Users fill and empty a laboratory burette by turning a wheel on either side of it. They wind quickly to fill, then creep forward a drop at a time, often in wet gloves.

What the wheel must meet, measured outward from the housing's side face:
- It mounts on a knurled brass hub, 10 mm across, lying from 8.5 to 16.5 mm out. The shaft ends flush with the hub.
- The round housing face behind it is 49.4 mm across. The wheel must not rub on it.
- It may reach 29 mm out.
- One drop is 1.3 degrees of turn and should be at least 0.5 mm at the fingers.
- Normal torque is about 135 N mm, with at most 10 N at the fingers. Forced, it is 1 N m.
- Splashes of dilute acid, base and alcohol.
- 20,000 a year.

Drop control sets the diameter. At 50 mm, 1.3 degrees is 0.57 mm of rim travel, and 135 N mm needs 135/25 = 5.4 N.

The wheel is moulded in PP, which stands the splashes. It is a hollow drum with a 2.4 mm wall and a domed end, open toward the housing so that the core draws out. Its rim stands 0.5 mm off the housing face, and the dome ends about 20 mm out. Fifty-six shallow grooves give wet gloves a grip on the 17 mm wide rim, and they run with the mould's pull.

Inside, a boss with a 2 mm wall takes the knurled hub. Its bore is 9.92 mm at the outer end and widens with draft toward the mouth, so the hub starts easily and grips over about 5.8 mm. At 1 N m the plastic in the knurl sees 200/(π × 10 × 5.8) = 1.1 MPa of shear.

The model, in CadQuery:

```python
"""Handwheel. Z runs outward from its open rim, which stands 0.5 mm off the housing's side face."""

from math import radians, tan
import cadquery as cq

DRAFT = 0.7
SLOPE = tan(radians(DRAFT))
GRIP = 0.08
CROSS_L = 100
HUB_D = 10
HUB_L = 8
WHEEL_D, WHEEL_X, WHEEL_W, WHEEL_DOME = 50, 34, 17, 2.8


def turned(*points):
    """The (radius, height) outline, revolved about the Z axis."""
    return cq.Workplane("XZ").polyline(points).close().revolve(360, (0, 0, 0), (0, 1, 0))


def post(d, start, end, draft=0):
    """A round post along Z, d at its start and narrowing by its draft."""
    return turned((0, start), (d / 2, start), (d / 2 - abs(end - start) * tan(radians(draft)), end), (0, end))


def grooves(r, low, high, count, d=1.4, depth=0.55):
    """Cutters for the grip grooves of a drafted rim, r at its low end."""
    return (
        cq.Workplane("XY")
        .polarArray(r + d / 2 - depth, 180 / count, 360, count)
        .eachpoint(post(d, low, high, draft=-DRAFT).val())
    )


def wheel_body(wall):
    """A drum with a domed end."""
    r, crown = WHEEL_D / 2 - wall, WHEEL_W + WHEEL_DOME - wall
    return (
        cq.Workplane("XZ")
        .moveTo(0, 0)
        .lineTo(0, crown)
        .lineTo(1.5, crown)
        .tangentArcPoint((r - WHEEL_W * SLOPE, WHEEL_W - wall), relative=False)
        .lineTo(r, 0)
        .close()
        .revolve(360, (0, 0, 0), (0, 1, 0))
        .edges("%CIRCLE")
        .filter(lambda e: e.IsClosed() and abs(e.Center().z - (WHEEL_W - wall)) < 0.01)
        .fillet(3.2 - wall)
    )


end = CROSS_L / 2 - WHEEL_X
result = (
    wheel_body(0)
    .cut(wheel_body(2.4))  # hollow
    .union(post(HUB_D + 4, WHEEL_W + 1, end - HUB_L, draft=DRAFT))
    .cut(grooves(WHEEL_D / 2, -1, WHEEL_W + 2, 56))
    .cut(post(3.6, WHEEL_W + WHEEL_DOME - 0.3, 30))  # dimple
    .cut(post(HUB_D - GRIP, end - 2.5, end))
    .cut(post(HUB_D - GRIP, end - 2.5, 0, draft=-DRAFT))
    .cut(post(HUB_D - 3, 0, end + 1, draft=DRAFT))
)
```
